This plate closes one end of a robot floor track and carries the two buffers that stop a runaway carriage. Two a track, 240 a year.

x counts from the track's centre line, z from the floor.

- Bed: M20 threads at x = ±340, z = 125 and 257, in flanges that reach from z = 45 to 325 and out to x = ±470.
- Buffers, 98 in diameter, inside: M12 screws at x = ±372, z = 400.
- Ledge for the track's cover, inside: M6 screws at x = ±215 and ±255, z = 453.5; heads flush.
- A further bed may be joined later: leave 22 mm holes at x = ±443, z = 120 and 215.

Each buffer pushes outward with 42 kN on average while it stops the carriage. Close the end to above the cover, whose top is at z = 470. The floor may be 8 mm high, so keep 25 mm off it. People walk past.

The buffers sit 143 mm above the upper row of screws, so the plate bends there with 42 kN x 0.143 m = 6.0 kN m a side. The half width does not share this evenly. From the buffer's foot, 78 mm wide, the push spreads at about 45°: 182 mm inward from the buffer's middle, but only 103 mm outward, where the plate ends. Less one hole that leaves 263 mm. At 20 mm thickness this gives 263 x 20² / 6 = 17,500 mm³ and about 340 MPa. S235 would yield at the average push, and S355, which yields at 345 MPa in this thickness, has nothing left for the peak.

So at 20 mm a hard stop could bend the plate for good. It is therefore 30 mm thick, in S355, and its screws are M20 x 50, M12 x 45 and M6 x 40, each 10 mm longer than a 20 mm plate would need. If the buffer's force rises evenly with its stroke, the peak is twice the average, 84 kN, and bends the plate with 12.0 kN m a side. At 30 mm that is 263 x 30² / 6 = 39,450 mm³ and about 305 MPa. The real peak still has to be tested.

The outline is a plain rectangle, 950 wide from z = 35 to 540, so that it covers both flanges and the cover's end. Its corners have a 20 mm radius, and the edges of both faces are broken 0.5 mm because people brush past.

Laser cutting suits one flat piece with few holes. The small holes are drilled. At 30 mm it takes a strong laser, or a flame-cut outline with all holes drilled. The ledge's M6 holes are countersunk to keep their heads flush, and the four holes for a further bed are plain.

CAD program (OpenSCAD, mm):

```openscad
// End plate, drawn lying flat: y is the height over the floor, and z runs outward from the inner face.

$fn = 96;

END_W = 950;
END_LOW = 35;
END_TOP = 540;
END_T = 30;
END_R = 20;
END_SCREW_X = 340;
END_SCREW_ZS = [125, 257];
SPLICE_X = 443;  // for a further length of bed
SPLICE_ZS = [120, 215];
SPLICE_D = 22;
BUFFER_Z = 400;
RAIL_X = 372;
COVER_Z = 470;
COVER_T = 4;
LEDGE_T = 25;
LEDGE_SCREW_XS = [-255, -215, 215, 255];
LEDGE_Z = COVER_Z - COVER_T - LEDGE_T / 2;
CLEARANCE = [[4, 4.5], [5, 5.5], [6, 6.6], [8, 9], [10, 11], [12, 13.5], [16, 17.5], [20, 22], [24, 26]];
MILLED_EDGE = 0.5;  // by which cut edges are broken with a chamfer mill
SIDES = [-1, 1];
eps = 0.01;

// A plate with rounded corners, both faces chamfered all round.
module slab(x0, x1, y0, y1, t, r, edge) {
    hull()
        for (x = [x0 + r, x1 - r], y = [y0 + r, y1 - r])
            translate([x, y, 0]) {
                cylinder(h = t, r = r - edge);
                translate([0, 0, edge])
                    cylinder(h = t - 2 * edge, r = r);
            }
}

// A through hole of diameter d.
module drill(d) {
    translate([0, 0, -eps])
        cylinder(h = END_T + 2 * eps, d = d);
}

// A clearance hole, named by its thread.
module clear(thread) {
    drill(lookup(thread, CLEARANCE));
}

// A clearance hole countersunk from the outer face, named by its thread.
module sink(thread) {
    r = lookup(thread, CLEARANCE) / 2;
    head = 1.12 * thread;
    translate([0, 0, END_T])
        rotate_extrude()
            polygon([
                [0, -END_T - eps],
                [r, -END_T - eps],
                [r, r - head],
                [head + eps, eps],
                [0, eps]
            ]);
}

difference() {
    slab(-END_W / 2, END_W / 2, END_LOW, END_TOP, END_T, END_R, MILLED_EDGE);

    // end screws
    for (side = SIDES, z = END_SCREW_ZS)
        translate([side * END_SCREW_X, z, 0])
            clear(20);

    // buffer screws
    for (side = SIDES)
        translate([side * RAIL_X, BUFFER_Z, 0])
            clear(12);

    // ledge screws
    for (x = LEDGE_SCREW_XS)
        translate([x, LEDGE_Z, 0])
            sink(6);

    // splice holes
    for (side = SIDES, z = SPLICE_ZS)
        translate([side * SPLICE_X, z, 0])
            drill(SPLICE_D);
}
```
